Along the front of a packaging cell's transport track runs one long beam, which carries the deck with its motor modules. Twelve are needed a year.

Datum: the middle of its length, at the deck's underside and the beam's front face.
- The straight part of the track is 3,500 mm long.
- Four supports stand at x = -1,681, -591, 531 and 1,621 mm, with their tops 150 mm below the deck. Each has an M10 thread 33.5 mm behind the front face.
- The deck, 10 mm thick, has M10 threads directly above those.
- A thin cover sheet lies on the front face. Its M5 screws sit 15 and 65 mm down, at x = -1,625, -1,375, -500, -125, 500, 1,000 and 1,625.
- It must bear 750 N per metre. It may sag 0.1 mm between supports, or the seams between the motors show.
- Two fitters place it by hand. It is wiped daily.

The gap of 150 mm between supports and deck suits a channel standing on its lower flange. I choose 6061 of 150 × 60 × 7 mm, sawn to 3,500 mm. It weighs 17 kg, where steel would weigh 49, and it needs no paint.

The longest span is 1,122 mm. With a second moment of 5.8 × 10⁶ mm⁴ the sag is 5 × 0.75 × 1122⁴ / (384 × 69,000 × 5.8 × 10⁶) = 0.04 mm.

The web faces forward and gives the cover sheet a flat seat, with fourteen M5 threads tapped through its 7 mm. The flanges point inward, so the screw heads stay hidden.

Each flange has four 11 mm holes, one set right above the other. Before the deck goes on, a straight key passes through the upper hole and tightens the lower screw. The deck's screws then go up from inside the channel. All holes are drilled square to a face, so a simple jig does the work.

CAD program (OpenSCAD, mm):

```openscad
// Front track beam.

$fn = 96;
eps = 0.01;

MODULE_W = 2200;
MODULE_GAP = 12;
MODULE_X = [-(MODULE_W + MODULE_GAP) / 2, (MODULE_W + MODULE_GAP) / 2];
SHEET_T = 1.5;
ROBOT_PITCH = 1090;
TRACK_X = 30;
TRACK_HALF = 1750;
TRACK_Y = 250;
MOTOR_W = 80;
CHANNEL_H = 150;
CHANNEL_W = 60;
CHANNEL_T = 7;
SKIRT_Y = TRACK_Y + MOTOR_W / 2;
SKIRT_SCREW_DROP = [15, 65];
SKIRT_SCREWS = [-1625, -1375, -500, -125, 500, 1000, 1625];
SKIRT_SCREW_D = 5;
RISER_Y = 255;
FLANGE_SCREW_CLEAR = 11;

ROBOT_X = [-ROBOT_PITCH / 2, ROBOT_PITCH / 2];
STAND_X = [for (module_x = MODULE_X, x = ROBOT_X) module_x + x - TRACK_X];
WEB_Y = SKIRT_Y - SHEET_T;
FLANGE_SCREW_Y = WEB_Y - RISER_Y;

length = 2 * TRACK_HALF;

module channel() {
    difference() {
        translate([-length / 2, 0, -CHANNEL_H])
            cube([length, CHANNEL_W, CHANNEL_H]);
        translate([-length / 2 - eps, CHANNEL_T, CHANNEL_T - CHANNEL_H])
            cube([length + 2 * eps, CHANNEL_W - CHANNEL_T + eps, CHANNEL_H - 2 * CHANNEL_T]);
    }
}

// Tapped holes through the web
module skirt_screw_holes() {
    for (x = SKIRT_SCREWS, drop = SKIRT_SCREW_DROP)
        translate([x, -eps, -drop])
            rotate([-90, 0, 0])
                cylinder(d = SKIRT_SCREW_D, h = CHANNEL_T + 2 * eps);
}

// Clearance holes through both flanges
module flange_screw_holes() {
    for (x = STAND_X)
        translate([x, FLANGE_SCREW_Y, -CHANNEL_H - eps])
            cylinder(d = FLANGE_SCREW_CLEAR, h = CHANNEL_H + 2 * eps);
}

difference() {
    channel();
    skirt_screw_holes();
    flange_screw_holes();
}
```
